This piece stays bolted to a robot arm and receives the removable stem of a gripper. Datum: centre of the arm's face, z downward.
- Arm: four M6 x 14 cap screws (head 10 mm, 6 high) with 1.6 mm spring washers, on a 50 mm circle at 45°, 135°, 225° and 315°. A 6 mm pin, 12 long, at 25 mm radius and 270°, stands 5 mm into the arm.
- A separate centring spigot has a 19.96 mm tail reaching z = 2.5. An M3 screw holds it from below.
- Stem: head 35.96 mm across and 12 high above a 40 mm collar. A rim, 24 to 34.96 mm across, rises 2 mm more, except near 90°. Inside the rim a 24 mm pocket goes 10.5 mm down from the head's top, which makes room for the head of the spigot's screw. A 3 mm pin at 15 mm radius and 90° rises 15.7 mm above the collar.
- The stem has 90° conical dimples, 7 mm wide, at 0° and 180°, centred 7.75 mm above the collar, on flats 34 mm apart.
- The stem must be drawn up tight with a hex key and return within half a degree.
- 500 a year.

The height is a stack: a 2.5 mm spigot seat, a 1 mm floor and a 12.5 mm socket make 16 mm. The screw counterbores reach 30.5 mm from the axis, so a diameter of 65 mm leaves 2 mm outside them and 1.5 mm to the socket.

I turn it from 6061-T6 bar, so socket and seat are round and square to the axis, then mill the holes.

Two opposed M8 threads take cone-point screws. They lie 8 mm above the lower face, 0.25 mm higher than the dimples, so each cone bears on its dimple's upper side and lifts the stem against the face. The wall leaves 12.5 mm of thread behind a 2 mm mouth.

The floor has a 2 mm deep groove for the stem's rim, left uncut around the pin. The pin's slot is 3.1 mm wide and 3.8 mm long radially. It fixes the angle to 0.05 / 15, or 0.19°, and leaves centring to the socket.

The model, in CadQuery:

```python
"""Coupling. The origin is the centre of the arm's face, but z points up here, so the part lies below z = 0."""

from math import cos, radians, sin
import cadquery as cq

EDGE = 0.3  # edge break
LEAD = 0.5  # lead-in chamfer
FIT = 0.04  # taken off a pilot's diameter
M3 = 3
M4 = 4
M6 = 6
M8 = 8
CLEAR = {M3: 3.4, M4: 4.5, M6: 6.6}  # clearance holes
COUPLING_D, COUPLING_H = 65, 16
ROBOT_PCD, ROBOT_SCREW_ANGLES = 50, (45, 135, 225, 315)
ROBOT_CBORE_D, ROBOT_CBORE_H = 11, 10
ROBOT_PIN_D = 6
ROBOT_PIN_DEPTH = 7
SEAT_D = 20
SEAT_DEPTH = 2.5
SOCKET_D, SOCKET_DEPTH = 36, 12.5
GROOVE_W, GROOVE_DEPTH, GROOVE_GAP = 6, 2, 50  # in the socket's floor, for the stem's rim; degrees between the centres of its round ends, at the clocking pin
LOCK_D, LOCK_MOUTH_D, LOCK_HEIGHT = M8, 9, 8
LOCK_SIDES = (0, 180)  # two opposed cones draw the collar up evenly, and either one alone keeps the tool in
LOCK_MOUTH_DEPTH = 2
CLOCK_PIN_R = 15
PIN_SLOT_L = 3.8  # radial, so that a pin only clocks and the pilot alone centres
PIN_SLIP_D = 3.1
HEAD_POCKET_D = 24
HEAD_D = SOCKET_D - FIT
NOSE_D = HEAD_D - 2 * LEAD
GROOVE_R = (NOSE_D + HEAD_POCKET_D) / 4


def polar(r, angle):
    return (r * cos(radians(angle)), r * sin(radians(angle)))


def side_plane(angle, r, z):
    """A plane that faces outward at that azimuth, with its y axis up."""
    return cq.Plane(origin=(*polar(r, angle), z), xDir=(*polar(1, angle + 90), 0), normal=(*polar(1, angle), 0))


ROBOT_SCREWS = [polar(ROBOT_PCD / 2, a) for a in ROBOT_SCREW_ANGLES]
ROBOT_PIN = (0, -ROBOT_PCD / 2)
CLOCK_PIN = (0, CLOCK_PIN_R)


def turned(*corners):
    """A half section from (radius, z) corners, revolved about Z."""
    return cq.Workplane("XZ").polyline(corners).close().revolve(360, (0, 0, 0), (0, 1, 0))


def nose_groove(z):
    inner, outer = GROOVE_R - GROOVE_W / 2, GROOVE_R + GROOVE_W / 2
    start, end = 90 + GROOVE_GAP / 2, 90 - GROOVE_GAP / 2
    return (
        cq.Workplane("XY", origin=(0, 0, z))
        .moveTo(*polar(outer, start))
        .threePointArc(polar(outer, 270), polar(outer, end))
        .tangentArcPoint(polar(inner, end), relative=False)
        .threePointArc(polar(inner, 270), polar(inner, start))
        .tangentArcPoint(polar(outer, start), relative=False)
        .close()
        .extrude(GROOVE_DEPTH)
    )


r, h, socket, seat = COUPLING_D / 2, COUPLING_H, SOCKET_D / 2, SEAT_D / 2
coupling = turned(
    (0, -SEAT_DEPTH), (seat, -SEAT_DEPTH), (seat, -EDGE), (seat + EDGE, 0), (r - LEAD, 0), (r, -LEAD),
    (r, LEAD - h), (r - LEAD, -h), (socket + LEAD, -h), (socket, LEAD - h), (socket, SOCKET_DEPTH - h),
    (0, SOCKET_DEPTH - h))
coupling = (
    coupling
    .copyWorkplane(cq.Workplane("XY"))
    .pushPoints([(0, 0)])
    .hole(CLEAR[M3])
    .copyWorkplane(cq.Workplane("YX", origin=(0, 0, -h)))
    .pushPoints(ROBOT_SCREWS)
    .cboreHole(CLEAR[M6], ROBOT_CBORE_D, ROBOT_CBORE_H)
    .copyWorkplane(cq.Workplane("XY"))
    .pushPoints([ROBOT_PIN])
    .cskHole(ROBOT_PIN_D, ROBOT_PIN_D + 2 * EDGE, 90, ROBOT_PIN_DEPTH)
    .copyWorkplane(cq.Workplane("XY"))
    .pushPoints([CLOCK_PIN])
    .slot2D(PIN_SLOT_L, PIN_SLIP_D, 90)
    .cutBlind(SOCKET_DEPTH - h)
    .cut(nose_groove(SOCKET_DEPTH - h))
)
for side in LOCK_SIDES:
    coupling = (
        coupling
        .copyWorkplane(cq.Workplane(side_plane(side, r, LOCK_HEIGHT - h)))
        .pushPoints([(0, 0)])
        .cboreHole(LOCK_D, LOCK_MOUTH_D, LOCK_MOUTH_DEPTH, r - socket + 1)
    )

result = coupling
```
